This is the insulating body and latch of a shielded RJ45 plug. Distances run back from the body's front, heights up from the shield's latch face.
- Jack: nose 11.68 wide, 6.6 high; at most 2.34 ahead of the front. Latch 6.1 wide, shoulders 5.89 back and 2.7 mm off the latch face; pressed, they must pass a catch 1.6 off it.
- Eight contact blades at 1.02 pitch, tops 6.02 high. Rails 3.4 x 0.5 x 0.35 mm, from 0.5 back; shanks 1.2 long, alternately 1.7 and 3.1 back.
- Eight 0.95 mm wires, alternately 3.65 and 2.76 high.
- Wire guide 8.8 x 3 x 2.8, front at 4.5, centre 3.2 high; its latch-side corner by pin 8 is cut 0.6 x 45°, so that it fits one way only.
- Cable 6.2 mm across, ending 15.3 back; a 1.2 mm plate ahead of it.
- Shield: 0.2 mm sheet, 11.68 x 8 outside; its hooks pull rearward at 18.2. Behind them a band closes it all round; two tabs 1.8 long, centred 11 back, fold 1.1 inward over the contact face.
- Boot: moulded over the shield's rear; its melt runs in as far as the plate, and fills the window in the roof.
- Pull 50 N; 750 insertions; -20 to +60 °C.
- 1,000,000 a year.

The latch decides the material: it must bend hundreds of times and spring back, so the housing is moulded in V-0 polycarbonate. The latch is rooted ahead of the body and bends in two spans about 0.8 mm thick. The pull loads them to 50 / (6.1 × 0.8) = 10 MPa on average, before bending. The shoulders lean 8°, to clear the catch and aim the force at the root.

Inside, a 6.2 mm high cavity would leave 0.7 mm walls under the shield. It is 5.6 high instead, with 3.6 mm slots in floor and roof where the round cable bulges, and the walls are 1 mm. A rear slide forms it, so it narrows forward with 0.5° of draft.

Each wire passage starts in a 1.7 mm funnel, which catches at least 0.2 mm of offset. Blade slots are 0.32 mm wide, a 0.03 mm press fit. Tapered ribs stand 0.58 mm above the blades and guide the jack's springs. A window in the roof gives the shield's hooks a rounded edge to pull on.

The model, in CadQuery:

```python
"""Housing.

z runs forward along the cable: 0 is the body's rear, 21.2 its front, from which the brief measures back.
y is 0 at the shield's mid-height: its latch face, from which the brief measures up, is at y = -4, and the contacts are at +y.
The load bar is the brief's wire guide, the sled its plate, and the shell its shield.
"""

from math import radians, tan
import cadquery as cq

PLUG_W, NOSE_H, PITCH, CONTACT_H, GROOVE_W = 11.68, 6.6, 1.02, 6.02, 0.56
LATCH_W, LEVER_W, SHOULDER_BACK = 6.1, 3.25, 5.89
KEY_AHEAD, KEY_H, SHOULDER_H = 2.3, 1.35, 2.7  # heights are off the shell
PLUG_L, PLUG_H = 21.2, 8
FLOOR, ROOF = -PLUG_H / 2, PLUG_H / 2
NOSE_TOP = FLOOR + NOSE_H
SHEET = 0.2
BEND_R = 0.3
BAND_L = 3
BEND_OUT = BEND_R + SHEET
TAB_Z, TAB_L, TAB_REACH = 10.2, 1.8, 1.1
DRAFT, PARTING = 0.5, -2
BODY_W = PLUG_W - 2 * SHEET
LIP_Z, CHIN_Z = PLUG_L - 0.6, PLUG_L - 2.2  # the shell ends at the lip on the sides, and at the chin on the latch face
NOTCH_W, NOTCH_DEPTH = 1.4, 0.6  # in the chin, on both sides of the latch
STEP_Z, RAMP_L, NOSE_R = 7.7, 1, 1.2
GROOVE_L, GROOVE_DEPTH, GROOVE_MOUTH = 6, 0.4, 0.76  # the depth is that behind the blades; the ribs taper, to lead the jack's springs in
WINDOW_W, WINDOW_END = 8.7, 7.1
RECESS_W, RECESS_Z, RECESS_DEPTH = 8.5, (11.7, 14.6), (0.3, 0.8)
CAVITY_H, CABLE_SLOT, THROAT_TOP, LEAD_IN, WALL_LEAN = 5.6, 3.6, (2.4, 1.6), 0.25, 4  # slots in floor and roof let the round cable in
SHOULDER_Z, SHOULDER_LEAN = PLUG_L - SHOULDER_BACK, 8  # the shoulders lean, so that they clear the catch and a pull runs straight to the root
KNEE_Z, KNEE_R, KEY_R, TIP_Z, TIP_H = 20.6, 3, 0.4, 7.2, 5
ROOT_Z, ROOT_R, ROOT_BLEND_R = 22.3, 0.3, 1.5  # the end of the gap under the latch
UNDERSIDE = ((0.55, 21.6), (0.55, 19.2), (1.2, 18.5), (1.2, 16.7), (1.5, SHOULDER_Z), (3.9, TIP_Z))  # height and z
BAR_W = 8.8
BAR_H = 3
BAR_L = 2.8
BAR_Z = 13.9
BAR_PLAY = 0.1
BAR_KEY = 0.6
ROW_Y = -0.8
ROW_GAP = 0.89
BORE, FUNNEL_D, FUNNEL_ANGLE = 1.1, 1.7, 20
PINS = [((3.5 - k) * PITCH, ROW_Y + (-1) ** k * ROW_GAP / 2) for k in range(8)]  # pins 1 to 8; odd pins in the upper row
BLADE_T, BLADE_L, BLADE_R, BLADE_Z, RAIL_H = 0.35, 3.4, 0.3, 19, 0.5
BLADE_TOP = FLOOR + CONTACT_H
SHANK_L, SLOT_W = 1.2, 0.32  # the shank is a press fit in its slot
SHANK_Z = (19.5, 18.1)  # the short and the long blades' shanks are staggered, which lessens crosstalk
CORE_END = 20.8


def slope(angle):
    return tan(radians(angle))


def across(width):
    """A side view's workplane (y and z), from which an extrusion by width is centred on the plug."""
    return cq.Workplane("YZ", origin=(-width / 2, 0, 0))


def both_sides(side):
    """The corners of a symmetric outline, from those of its +x side."""
    return side + [(-x, *rest) for x, *rest in side[::-1]]


def round_corners(body, corners):
    """Rounds the corners (y, z, radius) of a body extruded across the plug."""
    for y, z, radius in corners:
        if radius:
            body = body.edges(cq.selectors.NearestToPointSelector((0, y, z))).fillet(radius)
    return body


def shank_z(wire_y):
    return SHANK_Z[wire_y < ROW_Y]


def body_section(width, low, high, start, end):
    """A length of the housing: widest at the mould's parting, with corners that fit the shell's bends."""
    side = [(width / 2 - abs(y - PARTING) * slope(DRAFT), y) for y in (low, PARTING, high)]
    return (
        cq.Workplane("XY", origin=(0, 0, start))
        .polyline(both_sides(side)).close()
        .extrude(end - start)
        .edges("|Z").edges("<Y or >Y").fillet(BEND_R)
    )


def keyed_outline(grow, low, high):
    """The load bar's outline with its cut corner, made larger by grow, between two heights; above the bar the sides lean in."""
    side, top, cut = BAR_W / 2 + grow, ROW_Y + BAR_H / 2 + grow, ROW_Y - BAR_H / 2 + BAR_KEY - grow * slope(45 / 2)
    upper = [(side, top), (side - (high - top) * slope(WALL_LEAN), high)] if high > top else [(side, high)]
    return [(side, low), *both_sides(upper), (-side, cut), (cut - low - side, low)]


def latch_gap():
    """The room between body and latch: it runs on into the key block, and ends in a radius."""
    top, end = FLOOR + SHEET, ROOT_Z - ROOT_R
    under = [(FLOOR - h, z) for h, z in UNDERSIDE]
    gap = (
        across(LATCH_W)
        .moveTo(top, 0)
        .lineTo(top, end)
        .threePointArc((top - ROOT_R, ROOT_Z), (top - 2 * ROOT_R, end))
        .polyline([*under, (under[-1][0], 0)], includeCurrent=True)
        .close()
        .extrude(LATCH_W)
    )
    return round_corners(gap, [(*under[0], ROOT_BLEND_R), (*under[2], ROOT_BLEND_R)])


def plug_cavity():
    """The room for jacket, sled, wires and load bar, which narrows toward the nose."""
    low, high, end = ROW_Y - (BAR_H + BAR_PLAY) / 2, ROW_Y + (BAR_H + BAR_PLAY) / 2, BAR_Z + BAR_L
    seat, eased = CAVITY_H / 2 - WINDOW_END * slope(DRAFT), low - (end - RECESS_Z[0]) * slope(DRAFT)
    grow = BAR_PLAY / 2 + end * slope(DRAFT)
    profile = [(-CAVITY_H / 2, 0), (CAVITY_H / 2, 0), (seat, WINDOW_END), (THROAT_TOP[0], WINDOW_END), (THROAT_TOP[1], STEP_Z + RAMP_L),
               (high, RECESS_Z[0]), (high, end), (low, end), (eased, RECESS_Z[0]), (-seat, WINDOW_END)]
    cavity = across(PLUG_W).polyline(profile).close().extrude(PLUG_W)
    cavity = cavity.intersect(cq.Workplane().polyline(keyed_outline(grow, FLOOR, ROOF)).close().extrude(end, taper=DRAFT))
    # Lead-in at the mouth, and the cable's slots
    mouth = keyed_outline(grow + LEAD_IN, -CAVITY_H / 2 - LEAD_IN, CAVITY_H / 2 + LEAD_IN)
    cavity = cavity.union(cq.Workplane().polyline(mouth).close().extrude(2 * LEAD_IN, taper=45))
    cavity = cavity.union(cq.Workplane().rect(CABLE_SLOT, PLUG_H + 2 * SHEET).extrude(WINDOW_END, taper=DRAFT))
    # The wires' passages, each behind a funnel
    funnel_l = (FUNNEL_D - BORE) / 2 / slope(FUNNEL_ANGLE)
    passage = (
        cq.Workplane("XZ")
        .polyline([(0, 0), (FUNNEL_D / 2, 0), (BORE / 2, funnel_l), (BORE / 2, CORE_END - end), (0, CORE_END - end)])
        .close()
        .revolve(360, (0, 0, 0), (0, 1, 0))
    )
    for x, y in PINS:
        cavity = cavity.union(passage.translate((x, y, end)))
    return cavity


def plug_window():
    """The opening in the roof that keys the boot; its rear edge is rounded for the shell's hooks."""
    return (
        across(WINDOW_W)
        .moveTo(0, BAND_L + BEND_R)
        .lineTo(ROOF - BEND_OUT, BAND_L + BEND_R)
        .tangentArcPoint((ROOF - SHEET, BAND_L), relative=False)
        .lineTo(ROOF, BAND_L)
        .lineTo(ROOF, WINDOW_END)
        .lineTo(0, WINDOW_END)
        .close()
        .extrude(WINDOW_W)
    )


def make_housing():
    """The plug's body with its latch."""
    # Rear end, which fills the band so that no melt passes; body under the shell; lip and chin, which stand flush with the shell
    housing = cq.Workplane().rect(BODY_W, PLUG_H - 2 * SHEET).extrude(BAND_L).edges("|Z").fillet(BEND_R)
    housing = housing.union(body_section(BODY_W, FLOOR + SHEET, ROOF, BAND_L, LIP_Z))
    housing = housing.union(body_section(PLUG_W, FLOOR, NOSE_TOP, LIP_Z, PLUG_L))
    above = cq.Workplane().box(2 * PLUG_W, PLUG_H, 2 * PLUG_L, centered=(True, False, True)).translate((0, PARTING, 0))
    housing = housing.union(body_section(PLUG_W, FLOOR, NOSE_TOP, CHIN_Z, LIP_Z).cut(above))
    # Step down to the nose, its rounded front edge, and the recess behind the comb
    side = [(FLOOR, 0), (ROOF, 0), (ROOF, STEP_Z), (NOSE_TOP, STEP_Z + RAMP_L), (NOSE_TOP, PLUG_L - (NOSE_TOP - PARTING) * slope(DRAFT)),
            (PARTING, PLUG_L), (FLOOR, PLUG_L)]
    envelope = across(2 * PLUG_W).polyline(side).close().extrude(2 * PLUG_W)
    housing = housing.intersect(round_corners(envelope, [(NOSE_TOP, PLUG_L, NOSE_R)]))
    recess = [(NOSE_TOP - depth, z) for depth, z in zip(RECESS_DEPTH, RECESS_Z)] + [(ROOF, z) for z in RECESS_Z[::-1]]
    housing = housing.cut(across(RECESS_W).polyline(recess).close().extrude(RECESS_W))
    # Notches for the shell's tabs, and in the chin
    tabs = (
        cq.Workplane("XY", origin=(0, 0, TAB_Z))
        .pushPoints([(-PLUG_W / 2, NOSE_TOP), (PLUG_W / 2, NOSE_TOP)])
        .box(2 * TAB_REACH, 2 * BEND_OUT, TAB_L)
        .cut(body_section(BODY_W, FLOOR + SHEET, NOSE_TOP - SHEET, TAB_Z - TAB_L / 2, TAB_Z + TAB_L / 2))
    )
    housing = housing.cut(tabs)
    notches = (
        cq.Workplane("XY", origin=(0, FLOOR, CHIN_Z))
        .rarray(LATCH_W + NOTCH_W, 1, 2, 1)
        .box(NOTCH_W, NOTCH_DEPTH, PLUG_L - CHIN_Z, centered=(True, False, False))
    )
    housing = housing.cut(notches)
    # Key block ahead of the body, and the latch that springs back from it round the gap; it is narrower behind its shoulders
    front = PLUG_L + KEY_AHEAD
    corners = [(0, PLUG_L + PARTING * slope(DRAFT), 0), (PARTING, PLUG_L, KEY_R), (PARTING, front, 0), (FLOOR - KEY_H, front, KEY_R),
               (FLOOR - KEY_H, KNEE_Z, KNEE_R), (FLOOR - SHOULDER_H, SHOULDER_Z, 0), (FLOOR - TIP_H, TIP_Z, 0), (FLOOR, TIP_Z, 0)]
    latch = across(LATCH_W).polyline([corner[:2] for corner in corners]).close().extrude(LATCH_W)
    housing = housing.union(round_corners(latch, corners)).cut(latch_gap())
    shoulder = [(FLOOR - h, SHOULDER_Z + (h - UNDERSIDE[-2][0]) * slope(SHOULDER_LEAN)) for h in (0, TIP_H)]
    for x in (LEVER_W / 2, -LEVER_W / 2 - LATCH_W):
        housing = housing.cut(
            cq.Workplane("YZ", origin=(x, 0, 0))
            .polyline([(FLOOR, 0), *shoulder, (FLOOR - TIP_H, 0)]).close()
            .extrude(LATCH_W)
        )
    housing = housing.cut(plug_cavity()).cut(plug_window())
    # Comb: grooves for the jack's springs, which narrow to seats below the rails' tops and are open round their front corners, and slots down to the wires
    groove = [(GROOVE_MOUTH / 2, NOSE_TOP), (GROOVE_W / 2, NOSE_TOP - GROOVE_DEPTH)]
    seat = [(GROOVE_W / 2, BLADE_TOP - RAIL_H / 3), (BLADE_T / 2, BLADE_TOP - BLADE_R), (BLADE_T / 2, BLADE_TOP - RAIL_H)]
    for start, floor in ((PLUG_L - GROOVE_L, []), (BLADE_Z - BLADE_L / 2, seat), (BLADE_Z + BLADE_L / 2 - BLADE_R, [(GROOVE_W / 2, BLADE_TOP - RAIL_H)])):
        cutter = (
            cq.Workplane("XY", origin=(0, 0, start))
            .polyline(both_sides((groove + floor)[::-1])).close()
            .extrude(PLUG_L - start)
            .val()
        )
        housing = housing.cut(cq.Workplane().rarray(PITCH, 1, len(PINS), 1).eachpoint(lambda loc: cutter.moved(loc)))
    slots = (
        cq.Workplane()
        .pushPoints([(x, y, shank_z(y)) for x, y in PINS])
        .box(SLOT_W, PLUG_H, SHANK_L, centered=(True, False, True))
    )
    return housing.cut(slots)


result = make_housing()
```
